Two plug-in power supplies slide side by side into a server, and something has to end their travel before their contacts take the push. Datum: centreline x = 0, bay mouth y = 0, underside of the floor z = 0.

Each supply is 73.5 wide, 40 high and 265 long, centred at x = ±40.5 and standing on z = 1. At its inner end a card edge 64 wide and 1.6 thick sticks out 11 mm, 8.5 mm above the case's underside. It would bottom in its socket 0.5 mm past home. The sockets begin at y = 267 and reach up to z = 14.

The bay's side walls have their inner faces at x = ±77.6, and a tray lies above at z = 41.5. The sheet between the bays, x = -3.4 to -2.4, has a tip at z = 31 to 35 that runs 3 mm past y = 265.

Cooling air enters the supplies from this end. A supply put in upside down must not latch. Load: the hand push that seats a supply. 2,000 a year.

The case should land on steel at y = 265, above the sockets and with most of the air's way left free. So the part is a lip across both bays, from z = 30.5 up to the tray. Its flat part meets each case over 9 mm. Below it the way is open for card edges and air. The lip does cover the top 10.5 mm of the case's 40 mm high end, about a quarter, and shuts any air holes there. Whether the holes below z = 30.5 are enough is still to be checked with the supply's maker before the part is made.

That height also sorts out a supply that is upside down. Its card edge then lies at z = 31.7 to 33.3 and strikes the lip 11 mm short of home, too far out to latch.

I cut it by laser from 1 mm galvanised steel and fold three flanges. The one along the top, 12 mm deep, stiffens the lip over its 155 mm span. The two at the ends are welded to the bay walls, and there the sheet reaches down to z = 24 for a longer weld. A notch 1.3 mm wide takes the tip of the middle sheet, which keeps that sheet from swaying.

The part in CadQuery (millimetres):

```python
"""Supply stop. Stops a supply's case. The card edge of one that is upside down meets it 11 short of home, where the latch can't catch."""

import cadquery as cq

T = 1  # sheet, and inside bend radius
BEND = 2 * T
LAP = 12  # welding flanges
PSU_W, PSU_H, PSU_L, PSU_X, PSU_PLAY = 73.5, 40, 265, 40.5, 0.35
DECK_Z = T + PSU_H + 0.5  # roof of the bays
BAY_WALL_X, DIVIDER_X = PSU_X + PSU_W / 2 + PSU_PLAY, PSU_X - PSU_W / 2 - PSU_PLAY
STOP_Z, DIVIDER_TIP_Z = 30.5, (31, 35)


def block(x, y, z):
    """A box between two limits on each axis."""
    size = [b - a for a, b in (x, y, z)]
    return cq.Workplane("XY", origin=(x[0], y[0], z[0])).box(*size, centered=False)


def about(middle, size):
    return middle - size / 2, middle + size / 2


# Stop plate, bent back under the deck
width = about(0, 2 * (BAY_WALL_X - 2 * BEND))
deck_flange = (
    block(width, (PSU_L, PSU_L + LAP), (STOP_Z, DECK_Z))
    .edges("|X and <Y and >Z").fillet(BEND)
    .cut(
        block(width, (PSU_L + T, PSU_L + LAP), (STOP_Z, DECK_Z - T))
        .edges("|X and <Y and >Z").fillet(T)
    )
)

# Stop plate, bent back along both bay walls
height = (24, DECK_Z - 2 * BEND)
wall_flanges = (
    block((-BAY_WALL_X, BAY_WALL_X), (PSU_L, PSU_L + LAP), height)
    .edges("|Z and <Y").fillet(BEND)
    .cut(
        block((T - BAY_WALL_X, BAY_WALL_X - T), (PSU_L + T, PSU_L + LAP), height)
        .edges("|Z and <Y").fillet(T)
    )
)

# Openings for the supplies and the divider
result = (
    deck_flange.union(wall_flanges)
    .cut(block(about(0, 2 * (BAY_WALL_X - 8)), about(PSU_L, 3 * T), (0, STOP_Z)))
    .cut(block(about(T / 2 - DIVIDER_X, T + 0.3), about(PSU_L, 3 * T), (0, DIVIDER_TIP_Z[1] + 0.3)))
)
```
